A surround is needed, 300 a year, to hold a 7 inch touchscreen on the front of a benchtop centrifuge and cover the front panel's rounded top edge (20 mm radius). The panel leans back 10 degrees from vertical; measured from the corner where its plane meets the level top, y up the slope, it has 3.4 mm holes at x ±108, y −44 and −115, and a 192 x 108 mm opening centred at y −78, like the screen, whose 165 x 100 mm display stands 11.2 mm in front of a 188 x 104 mm board with 3.2 mm holes on 178 x 94 mm centres. A 0.5 mm cover film, 194 x 122 mm with 23 mm corners and long edges bowed to 1,000 mm radius, lies centred at y −81 and must not stand proud; the lid begins 47 mm behind the corner, fingers press with 1 N, and staff wipe with 70% ethanol.

The curved skin and its many fixing points suit one injection moulding in ABS. It asks for a nearly even wall (3 mm, and 2.2 mm where the film's recess thins it), 1.5 degrees of draft and bosses cored to their full height, so that the face doesn't sink over them.

The depth follows from the screen. The face stands 8 mm off the panel and has a 0.8 mm recess for the film, which then lies 0.3 mm below the surface. With the display level with the recess's floor, the board lies 4 mm behind the panel's face, through whose opening it fits.

Four 8 mm bosses, 5 mm high, stand on the panel and take M3 inserts. Four slimmer ones, 9 mm high, reach back to the board for tapping screws. The display looks through a 166 x 101 mm window, 0.5 mm clear all round. Over the top edge the skin runs back about 43 mm and stops roughly 4 mm short of the lid.

The model, in build123d:

```python
"""Bezel."""

from math import cos, radians, sin
from build123d import *

DOWN = (0, 0, -1)
BASE = (Align.CENTER, Align.CENTER, Align.MIN)
CUT = Mode.SUBTRACT
BROW_R = 20
LEAN = 10
BEZEL_W, BEZEL_H, BEZEL_BOW, BEZEL_CORNER = 240, 169, 290, 38
PROUD, WALL, BEZEL_BACK, BEZEL_BROW, BEZEL_EDGE, DRAFT = 8, 3, 42, 24, 4, 1.5
OVERLAY_W, OVERLAY_H, OVERLAY_Y, OVERLAY_BOW, OVERLAY_CORNER = 194, 122, -81, 1000, 23
RECESS = 0.8
SCREEN_Y = -78
LCD = (165, 100)
SCREEN_HOLES = (178, 94)
SCREEN_BACK = -4
BEZEL_BOSSES = [(x, y) for x in (-108, 108) for y in (-44, -115)]


def grid(size):
    return [(x * size[0] / 2, y * size[1] / 2) for x in (-1, 1) for y in (-1, 1)]


def section(corners, plane=Plane.XZ):
    """A closed sketch; a third number rounds that corner."""
    with BuildSketch(plane) as sketch:
        Polygon(*[c[:2] for c in corners], align=None)
        for c in corners:
            if len(c) == 3:
                fillet(sketch.vertices().sort_by_distance((c[0], c[1], 0))[0], c[2])
    return sketch.sketch


def slab(size, z0, z1, mode=Mode.ADD, centre=(0, 0)):
    with Locations((*centre, z0)):
        Box(*size, z1 - z0, align=BASE, mode=mode)


def wrap(front, top, radius):
    """All that lies behind a skin which stands so far off the fascia's front and top."""
    y = lambda z: (top - z * sin(radians(LEAN))) / cos(radians(LEAN))
    with BuildPart() as part:
        extrude(section([(-250, front), (y(front), front, radius), (y(-90), -90), (-250, -90)], Plane.YZ), 180, both=True)
    return part.part


def bezel_body(inset):
    """The bezel as a solid, or with an inset the room inside it."""
    with BuildPart() as part:
        with BuildSketch(Plane.XY.offset(-BEZEL_BACK - inset)) as outline:
            with Locations((0, BEZEL_BOW - BEZEL_H - 1)):
                Circle(BEZEL_BOW - inset)
            with Locations((0, 20)):
                Rectangle(BEZEL_W - 2 * inset, 2 * BEZEL_H, align=(Align.CENTER, Align.MAX), mode=Mode.INTERSECT)
            fillet(outline.vertices().filter_by_position(Axis.Y, -BEZEL_H, -100), BEZEL_CORNER - inset)
        extrude(amount=BEZEL_BACK + 2 * PROUD, taper=DRAFT)
        add(wrap(PROUD - inset, WALL - inset, BEZEL_BROW - inset), mode=Mode.INTERSECT)
        rim = [e for e in part.edges() if e.center().Z > PROUD - inset - 0.01 or e.center().Y > -20]
        fillet([e for e in rim if e.bounding_box().size.X < 1.5 * BEZEL_CORNER or e.center().Y < -100], BEZEL_EDGE - inset)
    return part.part


def overlay_outline(gap=0):
    with BuildSketch() as sketch:
        Rectangle(OVERLAY_W + 2 * gap, 2 * OVERLAY_H)
        for s in (-1, 1):
            with Locations((0, s * (OVERLAY_BOW - OVERLAY_H / 2))):
                Circle(OVERLAY_BOW + gap, mode=Mode.INTERSECT)
        fillet(sketch.vertices(), OVERLAY_CORNER + gap)
    return sketch.sketch


with BuildPart() as part:
    add(bezel_body(0))
    add(bezel_body(WALL), mode=CUT)
    add(wrap(0, 0, BROW_R), mode=CUT)
    screen = [(x, SCREEN_Y + y) for x, y in grid(SCREEN_HOLES)]
    for places, foot, d, bore in ((BEZEL_BOSSES, 0, 8, 4), (screen, SCREEN_BACK, 6.5, 2.3)):
        with Locations(*[(x, y, foot) for x, y in places]):
            Cone(d / 2, d / 2 + 0.2, PROUD - WALL - foot, align=BASE)
            Cone(bore / 2, bore / 2 - 0.05, PROUD - WALL - foot, align=BASE, mode=CUT)
    roots = part.edges().filter_by(GeomType.CIRCLE).filter_by_position(Axis.Z, PROUD - WALL - 0.01, PROUD - WALL + 0.01)
    fillet([e for e in roots if e.is_closed and e.radius > 3], WALL / 4)
    extrude(Pos(0, OVERLAY_Y, PROUD) * overlay_outline(0.4), RECESS, dir=DOWN, mode=CUT)
    slab((LCD[0] + 1, LCD[1] + 1), PROUD - WALL, PROUD, CUT, (0, SCREEN_Y))

result = part.part
```
